One end of a gooseneck tube has to become a screwed joint, so that a robot's arm can be fitted to its base.

- Tube: chromed steel, 15 mm across, with a plain end 20 mm long. It can't be threaded or welded.
- Base side: an M12x1 male thread 14 mm long, standing out from a hexagon 21 mm across flats.
- A 3 mm cable passes from one to the other along the axis.
- The tube's free length must start 36 mm from the hexagon's face.
- Loads: 1.9 N m of bending where the free length starts, at which the tube gives when the arm is bent to shape by hand, and 0.9 N m of twist when the arm is bent to the side.
- The joint to the tube is never undone. It is on show, indoors.

Ten a year.

Since the tube takes neither thread nor weld, I bond it with epoxy into a socket. The bore is 15.2 mm, which leaves 0.1 mm for the glue all round, and it is 20 mm deep. The bonded area is π × 15 × 20 = 940 mm². A twist of 0.9 N m puts 120 N on it, or 0.13 MPa. Bending loads it more: 1.9 N m presses the tube against the socket's ends with up to 6 × 1900 / (15 × 20²) = 1.9 MPa. Epoxy bears well over 10 MPa, so the bond has plenty in hand.

A step down to 11 mm stops the tube and lets the cable through. Behind it the sleeve is tapped M12x1 over 15 mm, 1 mm more than the male thread, so the faces close. With the arm bent to one side, the twist would unscrew a dry thread, so it goes in with medium thread locker.

The outside is 22 mm and tapers to 20 mm at the mouth, where 2.4 mm of wall remains. It is turned from 6061 aluminium and polished.

The part in FreeCAD (millimetres):

```python
"""Root sleeve."""

import FreeCAD as App
import Part
from FreeCAD import Vector

LEAD_IN = 0.5  # chamfer round the outside of both ends and in the bore's mouth
FINE_D, FINE_PITCH = 12, 1  # M12x1, for the base side's male thread
ROOT_SLEEVE = (22, 20, 36, 20)  # diameter, diameter at the mouth, length, length of the taper
SLEEVE_GRIP, SLEEVE_BORE, SLEEVE_TAP = 20, 15.2, 15  # the gooseneck is bonded in with epoxy


def half_section(points):
    """Half section of a round piece, from (diameter, z) pairs."""
    corners = [Vector(d / 2, 0, z) for d, z in points]
    return Part.Face(Part.makePolygon(corners + corners[:1]))


def sleeve_outside(sizes):
    wide, narrow, length, taper = sizes
    return [(narrow - 2 * LEAD_IN, 0), (narrow, LEAD_IN), (wide, taper), (wide, length - LEAD_IN), (wide - 2 * LEAD_IN, length)]


SLEEVE_MOUTH = [(SLEEVE_BORE + 2 * LEAD_IN, 0), (SLEEVE_BORE, LEAD_IN), (SLEEVE_BORE, SLEEVE_GRIP), (FINE_D - FINE_PITCH, SLEEVE_GRIP)]


def sleeve_section(sizes):
    """The gooseneck enters at z = 0; the far end is tapped M12x1."""
    length = sizes[2]
    return half_section([*sleeve_outside(sizes), (FINE_D, length), (FINE_D, length - SLEEVE_TAP),
                         (FINE_D - FINE_PITCH, length - SLEEVE_TAP), *reversed(SLEEVE_MOUTH)])


sleeve = sleeve_section(ROOT_SLEEVE).revolve(Vector(0, 0, 0), Vector(0, 0, 1), 360)

result = sleeve
Part.show(result)
```
